We need the hand grip for a clamp that fixes a microphone's tilt. It turns an M5 × 30 hexagon bolt, whose head is 8 mm across flats and 3.5 high, and must never slip on it.

Your datum is the outer face of an 11 mm collar, on which the grip presses. The captive nut lies between 22.8 and 27.5 mm beyond that face, and the hole for the bolt's tip ends at 29. The user applies 0.6 N m with thumb and finger, many times over the years. The cage passes close by, so nothing may reach more than 19 mm from the bolt's axis. It is handled indoors, and seen. Yearly need: 200,000.

Torque from two fingers depends on length, so the grip is an oval of 30 × 13 mm. Then 0.6 N m takes 20 N at each end; a round knob of 13 mm would take 46 N. Its ends sweep a radius of 15 mm, inside the 19 allowed.

It is moulded in PA6-GF30 over the bolt's head, so the hexagon itself carries the torque and nothing can work loose. The head's underside lies 2 mm inside the back face. That leaves 28 mm of bolt standing out, which passes right through the nut and stops 1 mm short of the hole's end.

The grip is 9 mm deep and tapers to 27.5 × 10.5 at the front, which gives the mould its draft. Two pockets, 6.4 mm across and 6.8 deep, are cored from behind. They keep the thick ends from sinking and leave a 2.2 mm front wall.

The part in CadQuery (millimetres):

```python
"""Knob. An oval thumb grip, moulded over the head of the bolt."""

import math

import cadquery as cq

bolt_d = 5
bolt_l = 30
bolt_af = 8
bolt_head = 3.5
knob_back, knob_face, knob_l = (13, 30), (10.5, 27.5), 9  # the two ovals, width by height
knob_floor, knob_core_d, knob_core_depth, knob_core_at = 2, 6.4, 6.8, 9


def make_hexagon(height):
    radius = bolt_af / 2 / math.cos(math.radians(30))
    corners = [
        (radius * math.cos(math.radians(a)), radius * math.sin(math.radians(a)))
        for a in range(30, 390, 60)
    ]
    return cq.Workplane("XY").polyline(corners).close().extrude(height)


def make_bolt():
    shank = cq.Workplane("XY").circle(bolt_d / 2).extrude(-bolt_l)
    return make_hexagon(bolt_head).union(shank)


knob = (
    cq.Workplane("XY")
    .ellipse(knob_back[0] / 2, knob_back[1] / 2)
    .workplane(offset=knob_l)
    .ellipse(knob_face[0] / 2, knob_face[1] / 2)
    .loft()
    .faces(">Z")
    .edges()
    .fillet(0.4)
)

core = (
    cq.Workplane(obj=cq.Solid.makeCone(knob_core_d / 2, knob_core_d / 2 - 0.5, knob_core_depth))
    .faces(">Z")
    .edges()
    .fillet(0.8)
)

result = (
    knob.cut(core.translate((0, knob_core_at, 0)))
    .cut(core.translate((0, -knob_core_at, 0)))
    .cut(make_bolt().translate((0, 0, knob_floor)))
)
```
